Fifty small walking robots a year each need this load-bearing layer of a rigid front leg pair, which swings ±20° under a servo; a 2 mm layer of the same outline is glued beneath it and hides the screw heads. From the swing axis, x pointing away from the body, it takes M2 screws from the servo's arm at y = ±9, a screwdriver at the centre for the arm's own screw (head 3.8 mm), and at x = 36.5, y = ±60.5 a foot made of two crossed plates, 7.4 x 3 mm each. A battery box ends at x = -13.5, with 1.5 mm rounded corners at y = ±24.5. Each foot may push up with 5 N, and from above the legs should look like an insect's, bent at a knee.

Both legs and the hub lie in one plane, so one 3 mm plywood piece, laser-cut, makes the pair with no joint between left and right.

The box corner limits the bar. At 4.5 mm wide it passes the rounded corner with 2.5 mm to spare at 20°. Near the axis there is more room, so the hub is 10 mm wide round its two 2.2 mm screw holes and the 4.6 mm driver hole.

The bar runs straight out to a knee near y = 46, and a shin leads forward to a pad 11.6 mm wide. The pad's cross-shaped slot is 0.25 mm larger than the foot plates and leaves 2 mm of wood on either side.

With the facing glued on, the bar is 5 mm thick. At 5 N it bends at 5 x 45/18.75 = 12 MPa beside the hub. The foot's 36.5 mm offset also twists it, at about 8 MPa of shear, which needs a test.

CAD program (OpenSCAD, mm):

```openscad
// Front legs inner.

$fn = 96;

PLY = 3;  // frame, feet, horn stalk and each leg pair's inner layer
PLAY = 0.25;  // a tab in its slot
M2_HOLE = 2.2;
M2_HEAD_HOLE = 4.6;
ARM_SCREW_R = 9;
BAR_W = 4.5;
HUB_W = 10;
HUB_Y = 11.5;
HUB_END = 15.5;
KNEE_IN = 46;
KNEE_BACK = 44.5;
KNEE_TIP = [-4, 49];
FOOT_Y = 60.5;
PAD_W = 11.6;
FRONT_PAD = [24, 43];
// where the shin meets the pad; the foot from the pad's end
SHIN_LAP = 5;
SHIN_HEEL = 1;
TOE = 6.5;
FOOT_W = 7.4;

// An outline from its half on the +y side.
function both_sides(half) =
    concat(half, [for (i = [len(half) - 1 : -1 : 0]) [half[i][0], -half[i][1]]]);

// One layer of a leg pair. The inner layer takes the screws; the outer one sinks their heads.
module leg_layer(half, thickness, screw_hole, foot_x) {
    linear_extrude(thickness)
        difference() {
            polygon(both_sides(half));
            circle(d = M2_HEAD_HOLE);
            for (y = [-ARM_SCREW_R, ARM_SCREW_R])
                translate([0, y])
                    circle(d = screw_hole);
            for (y = [-FOOT_Y, FOOT_Y], turn = [0, 90])
                translate([foot_x, y])
                    rotate(turn)
                        square([FOOT_W + PLAY, PLY + PLAY], center = true);
        }
}

heel = FRONT_PAD[0];
toe = FRONT_PAD[1];
inner = FOOT_Y - PAD_W / 2;
outer = FOOT_Y + PAD_W / 2;
half = [
    [HUB_W / 2, HUB_Y],
    [BAR_W / 2, HUB_END],
    [BAR_W / 2, KNEE_IN],
    [heel + SHIN_LAP, inner],
    [toe, inner],
    [toe, outer],
    [heel, outer],
    [heel, FOOT_Y - SHIN_HEEL],
    KNEE_TIP,
    [-BAR_W / 2, KNEE_BACK],
    [-BAR_W / 2, HUB_END],
    [-HUB_W / 2, HUB_Y]
];

leg_layer(half, PLY, M2_HOLE, toe - TOE);
```
